A robot's headlight sits behind a port in its front panel. The housing holds the lamp, keeps water out and supports one side of the camera's bracket.

Datum: the lamp's axis on the panel's inner face, depth inward.

- Panel: 25 mm port; holes for M2.5 screws 18 mm above and below the axis. The panel is flat up to 19.5 mm above the axis, then bends inward at 45°.
- Window: 28.8 mm across, 2 mm thick, sealed to the panel by an O-ring of 26 x 1.5 mm.
- LED module: 1 W, reflector 22.4 mm across, board 20 mm across, 13.6 mm long overall. It needs a path for its heat.
- Its lead and plug, which need an 8 mm passage, leave at the back, on the camera's side.
- Camera bracket: rests at depth 20, with M3 screws 10 mm to the side away from the camera, 14 mm above and below the axis.

Two per robot, 200 a year, used in rain and mud.

Heat and threads both ask for metal, so I mill the housing from 6061-T6. At 200 a year a die would not pay.

The block is 34 x 43 x 20 mm. From the front, a 29.2 mm pocket 3.15 mm deep takes the window and leaves 1.15 mm for the O-ring, which is squeezed by about a quarter. Behind it a 23 mm bore clears the reflector and stops at 17 mm. The LED's board is glued to the 3 mm floor, which carries its heat away.

An 8 mm hole, 10.5 mm off the axis, enters from the back and breaks into the bore at the board's edge, so the lead need not pass under it.

The M2.5 threads are in the front face and the M3 threads in the back, all blind, so none of them opens into the lamp. But the M2.5 screws pass through the panel outside the O-ring, so they are set in sealant: left dry, they would let water creep between panel and housing into the robot. The top and bottom front edges are bevelled 2 mm: without that, the upper one would foul the panel's bend. Having both bevels lets the same piece, turned half round, serve either side.

The model, in build123d:

```python
"""Lamp housing."""

from build123d import *

DOWN = (Align.CENTER, Align.CENTER, Align.MAX)
PITCH = {2.5: 0.45, 3: 0.5, 4: 0.7, 5: 0.8, 6: 1, 10: 1.5}
EDGE_THREAD = 7.5
LAMP_SCREWS = 36
LAMP_W, LAMP_H, LAMP_L, LAMP_R = 34, 43, 20, 4
LAMP_BEVEL = 2  # on the short front edges, to clear the panel's bend
LAMP_WINDOW_D, LAMP_WINDOW_T, LAMP_BORE, LAMP_DEPTH = 29.2, 2, 23, 17
LAMP_WIRE, LAMP_WIRE_AT, LAMP_WIRE_L = 8, 10.5, 8  # plug and lead pass beside the lamp's board
LAMP_THREAD = 7
BRACKET_SCREW = (10, 14)
ORING_GROOVE_H = 1.15


def drill(d, depth):
    """A hole down from each current location."""
    Cylinder(d / 2, depth, align=DOWN, mode=Mode.SUBTRACT)


def pilot_depth(m, depth):
    return depth + 1.6 * PITCH[m]


def tap(m, depth):
    """A blind thread down from each current location, with its pilot hole."""
    drill(m, depth)
    drill(m - PITCH[m], pilot_depth(m, depth))


def stepped(start, *steps):
    """Half the section of a round piece, from z = start through steps of (diameter, end)."""
    points = [(0, start)]
    for d, end in steps:
        points += [(d / 2, points[-1][1]), (d / 2, end)]
    with BuildSketch(Plane.XZ) as section:
        Polygon(*points, (0, steps[-1][1]), align=None)
    return section.sketch


def flipped(x, y, z):
    return Location((x, y, z), (0, 180, 0))


def lamp_back_holes():
    return [(BRACKET_SCREW[0], k * BRACKET_SCREW[1]) for k in (-1, 1)]


with BuildPart() as housing:
    with BuildSketch():
        RectangleRounded(LAMP_W, LAMP_H, LAMP_R)
    extrude(amount=LAMP_L)
    with BuildSketch(Plane.YZ) as side:
        Rectangle(LAMP_H, LAMP_L, align=(Align.CENTER, Align.MIN))
        chamfer(side.vertices().group_by(Axis.Y)[0], LAMP_BEVEL)
    extrude(amount=LAMP_W, both=True, mode=Mode.INTERSECT)
    revolve(stepped(0, (LAMP_WINDOW_D, ORING_GROOVE_H + LAMP_WINDOW_T), (LAMP_BORE, LAMP_DEPTH)), Axis.Z, mode=Mode.SUBTRACT)
    with Locations((-LAMP_WIRE_AT, 0, LAMP_L)):
        drill(LAMP_WIRE, LAMP_WIRE_L)
    with Locations(*[flipped(0, k * LAMP_SCREWS / 2, 0) for k in (-1, 1)]):
        tap(2.5, LAMP_THREAD)
    with Locations(*[(x, y, LAMP_L) for x, y in lamp_back_holes()]):
        tap(3, EDGE_THREAD)

result = housing.part
```
